Two of these, one on each side, join a 300 °C plate to a plastic housing that may reach 130 °C at most. They also close the space between, where wires run.

Coordinates: x forwards, y up, z out from the tool's mid-plane. Toward the plate the seat is at z 8.5, on spacers 15 mm across, with M5 bolts at x 31, y ±38.5. On the housing's nose the seat is at z 15.1, with M5 bolts at x -18, y ±40.5. The nose is 95 mm high; from its front edge at x -5.5, z 8.5 it slopes back at 55° to full thickness at x -10.1. Behind the seat, from x -26, the housing has a collar that stands out to z 19. The plate's root begins at x 21 and is 91 mm high.

A sideways push on the tool loads each front bolt seat with 240 N along x, either way. The space needs air, but no finger may enter. Make 20,000 a year.

The shell must be stiff yet lead little heat, so it is 1.5 mm stainless 304, which conducts about a tenth as well as aluminium. At 20,000 a year a progressive die pierces, bends and parts it.

By a rough sum the shell as drawn misses the 130 °C limit. Take the sheet as a fin 59 mm long from the front bolts to its rear edge, at 300 °C at the bolts, in air of 20 °C, with 17 W/mK and a loss of 15 W/m²K from its outer face. It then still has about 155 °C where it meets the nose, 25 °C too much. The sum is rough, so the nose must be measured on a trial shell, with the plate at 300 °C, before the die is made. Unless it stays within 130 °C there, the plate and its bolts must move 15 mm forward, and the sheet and its flange grow by as much: with a fin of 74 mm the same sum gives about 116 °C at the nose.

A 55° step of 6.6 mm takes the sheet from the nose down to the plate's spacers. Three vents of 11 x 6 mm let air through and keep fingers out. Across them at least 71 x 1.5 mm of sheet remains, so 480 N is only 4.5 MPa of direct stress; bending in the step matters more and needs a test when hot.

One side edge carries a flange from x = 6 to 20.5, which stops 0.5 mm short of the hot root. A narrower tail runs back to the nose. The flange ends 0.6 mm short of the opposite shell. Turned over, the same piece closes the other edge, so one die serves both sides. Reliefs 3 mm wide free the bend's ends.

The model, in FreeCAD:

```python
"""Neck shell. One stamping serves both sides: turned over, its flange closes the top."""

import FreeCAD as App
import Part
from FreeCAD import Vector
from math import radians, sin, tan

PLATE_T = 13
SHEET, BEND_R = 1.5, 1.5
BREAK_T = 2
NECK_LOW = PLATE_T / 2 + BREAK_T
NECK_HALF, NECK_REAR, NECK_R = 46, -24.5, 3
STEP_X, STEP_ANGLE, STEP_R = -8.5, 55, 3
NECK_LOBE, NECK_HOLLOW = (42.5, NECK_HALF, 9), (27, 0, 90)  # x, y, corner radius of the front edge
FLANGE_X, FLANGE_TAIL, TAIL_DROP, TAIL_R, RELIEF = (6, 20.5), -5, 1.6, 0.8, (3, 3.4)  # edge flange; its reliefs are as wide as a punch needs
SLOT_X, SLOT_SIZE, SLOT_R, SLOT_PITCH = 13.5, (11, 6), 0.8, 9.5  # three vents
PLATE_BOLTS = [(31, y) for y in (-38.5, 38.5)]
NOSE_BOLTS = [(-18, y) for y in (-40.5, 40.5)]
BOLT_HOLE = 5.5
SLEEVE_L = 30
NOSE_SQUEEZE = 0.2
NOSE_HALF = (SLEEVE_L + NOSE_SQUEEZE) / 2
STEP_RUN = (NOSE_HALF - NECK_LOW) / tan(radians(STEP_ANGLE))
FLANGE_END = 0.6 - NECK_LOW

X, Y, Z = Vector(1, 0, 0), Vector(0, 1, 0), Vector(0, 0, 1)


def mirrored(corners):
    return [(x, -y, r) for x, y, r in reversed(corners)]


def outline(corners, origin=Vector(0, 0, 0), x_dir=X, y_dir=Y):
    """A face from (x, y, corner radius)."""
    points = [origin + x_dir * x + y_dir * y for x, y, r in corners]
    bends = []  # start, middle and end of each corner
    for i, p in enumerate(points):
        r = corners[i][2]
        if not r:
            bends.append((p, p, p))
            continue
        u = (points[i - 1] - p).normalize()
        v = (points[(i + 1) % len(points)] - p).normalize()
        half = u.getAngle(v) / 2
        t = r / tan(half)
        bends.append((p + u * t, p + (u + v).normalize() * (r / sin(half) - r), p + v * t))
    edges = []
    for i, (start, middle, end) in enumerate(bends):
        if corners[i][2]:
            edges.append(Part.Arc(start, middle, end).toShape())
        edges.append(Part.makeLine(end, bends[(i + 1) % len(bends)][0]))
    return Part.Face(Part.Wire(edges))


def neck_edge():
    return [(NECK_REAR, -NECK_HALF, NECK_R), *mirrored([NECK_LOBE]), NECK_HOLLOW, NECK_LOBE, (NECK_REAR, NECK_HALF, NECK_R)]


low, bend_y = NECK_LOW, -NECK_HALF + SHEET + BEND_R
height = NOSE_HALF + 2 * SHEET

# stepped sheet, underside first and then the top side back
shift = SHEET * tan(radians(STEP_ANGLE / 2))
step = outline([
    (NECK_REAR, NOSE_HALF, 0),
    (STEP_X, NOSE_HALF, STEP_R),
    (STEP_X + STEP_RUN, low, STEP_R + SHEET),
    (NECK_LOBE[0], low, 0),
    (NECK_LOBE[0], low + SHEET, 0),
    (STEP_X + STEP_RUN + shift, low + SHEET, STEP_R),
    (STEP_X + shift, NOSE_HALF + SHEET, STEP_R + SHEET),
    (NECK_REAR, NOSE_HALF + SHEET, 0),
], Vector(0, -NECK_HALF, 0), X, Z)
shell = step.extrude(Y * (2 * NECK_HALF))
shell = shell.common(outline(neck_edge()).extrude(Z * height))

# bolt holes and vents
cuts = [Part.makeCylinder(BOLT_HOLE / 2, height, Vector(x, y, 0)) for x, y in PLATE_BOLTS + NOSE_BOLTS]
dx, dy = SLOT_SIZE[0] / 2, SLOT_SIZE[1] / 2
for y in (-SLOT_PITCH, 0, SLOT_PITCH):
    vent = outline([(-dx, -dy, SLOT_R), (dx, -dy, SLOT_R), (dx, dy, SLOT_R), (-dx, dy, SLOT_R)], Vector(SLOT_X, y, 0))
    cuts.append(vent.extrude(Z * height))

# notch for the flange, with a round-ended relief at each end
x0, x1 = FLANGE_X
width, relief_y, out_y = RELIEF[0], RELIEF[1] - NECK_HALF, -NECK_HALF - 1
a, b = Vector(x0 - width, relief_y, 0), Vector(x0, relief_y, 0)
c, d = Vector(x1, relief_y, 0), Vector(x1 + width, relief_y, 0)
round_end = Vector(width / 2, width / 2, 0)
notch = Part.Wire([
    Part.makeLine(Vector(a.x, out_y, 0), a),
    Part.Arc(a, a + round_end, b).toShape(),
    Part.makeLine(b, Vector(x0, bend_y, 0)),
    Part.makeLine(Vector(x0, bend_y, 0), Vector(x1, bend_y, 0)),
    Part.makeLine(Vector(x1, bend_y, 0), c),
    Part.Arc(c, c + round_end, d).toShape(),
    Part.makeLine(d, Vector(d.x, out_y, 0)),
    Part.makeLine(Vector(d.x, out_y, 0), Vector(a.x, out_y, 0)),
])
cuts.append(Part.Face(notch).extrude(Z * height))
shell = shell.cut(cuts)

flange = outline([
    (bend_y + 1, low, 0),
    (SHEET - NECK_HALF, low, BEND_R),
    (SHEET - NECK_HALF, FLANGE_END, 0),
    (-NECK_HALF, FLANGE_END, 0),
    (-NECK_HALF, low + SHEET, BEND_R + SHEET),
    (bend_y + 1, low + SHEET, 0),
], Vector(x0, 0, 0), Y, Z).extrude(X * (x1 - x0))

# the flange runs on to the housing's nose
top = low - BEND_R - TAIL_DROP
tail = outline([
    (FLANGE_TAIL, FLANGE_END, 0),
    (x0, FLANGE_END, 0),
    (x0, top, 0),
    (FLANGE_TAIL, top, TAIL_R),
], Vector(0, -NECK_HALF, 0), X, Z).extrude(Y * SHEET)

result = shell.multiFuse([flange, tail]).removeSplitter()
Part.show(result)
```
